A 0.6 kg chart drum turns between two centre pins. The right one is fixed and enters its bearing by 4 mm. Design the left one, which the observer draws back by hand to lift the drum out; it must not get lost.

Measure from the inner face of the left upright, positive toward the drum. The upright has a 10.00 mm bore from −14 to 0. An M4 thumb screw enters it radially at −7, and its end can reach 3.8 mm from the bore's axis. The drum's bearing starts at +6: bore 6 mm, width 5 mm, inner ring 8.2 mm outside, outer ring 8.6 mm inside. To come off the fixed pin, the drum must first move 4 mm to the left. The cover's wall is at −26.5 when closed. Damp air; 300 a year.

The stroke settles this pin. Its tip enters the bearing by 4 mm, and the drum then needs another 4 mm to leave the fixed pin, so 8 mm is the least; I give it 9 mm.

It is turned from stainless 303. The tip is 5.98 mm with a 0.5 mm lead. Behind it, a 1 mm step of 8 mm diameter bears on the inner ring only and clears the outer one. The 9.97 mm body is 21 mm long and spans the whole bore when the pin is home. A knurled 13 mm head gives the fingers a grip.

The thumb screw bears on a milled flat, 3.8 mm from the axis and 13.5 mm long. The screw's marks lie below the running surface, so they cannot jam the pin in the bore. The ends of the flat meet the slackened screw, so the pin stays captive as long as the screw is turned back only a little. The flat is 1.2 mm deep and an M4 screw backs out 0.7 mm a turn: half a turn frees the pin to slide, but two turns let it out. The observer's instructions must say half a turn.

CAD program (CadQuery, mm):

```python
"""Sliding pin. The thumb screw bears on a sunk flat: its marks stay clear of the bore, and the flat's end keeps the pin from coming out.

z runs toward the drum from the outer end of the head, which lies at -24 from the upright's inner face when the pin is home.
The head's knurl is left off.
"""

import cadquery as cq

CENTRE_D = 10
PIN_TIP, PIN_FLAT = (5.98, 4, 0.5), (3.8, 14.5, 28)  # the flat of the sliding pin: from the axis, start, end
SLIDING_PIN = [(13, 8, 0.5), (CENTRE_D - 0.03, 21, 0.3), (8, 1, 0.3), PIN_TIP]  # diameter, length, chamfer

head, shank, neck, tip = SLIDING_PIN
flat, start, end = PIN_FLAT

pin = (
    cq.Workplane("XY")
    .circle(head[0] / 2).extrude(head[1])
    .edges("%CIRCLE").chamfer(head[2])
    .faces(">Z").workplane()
    .circle(shank[0] / 2).extrude(shank[1])
    .faces(">Z").edges().chamfer(shank[2])
    .faces(">Z").workplane()
    .circle(neck[0] / 2).extrude(neck[1])
    .faces(">Z").edges().chamfer(neck[2])
    .faces(">Z").workplane()
    .circle(tip[0] / 2).extrude(tip[1])
    .faces(">Z").edges().chamfer(tip[2])
)

sunk_flat = (
    cq.Workplane("XY")
    .box(CENTRE_D - flat, 2 * CENTRE_D, end - start, centered=(False, True, False))
    .translate((flat, 0, start))
)

result = pin.cut(sunk_flat)
```
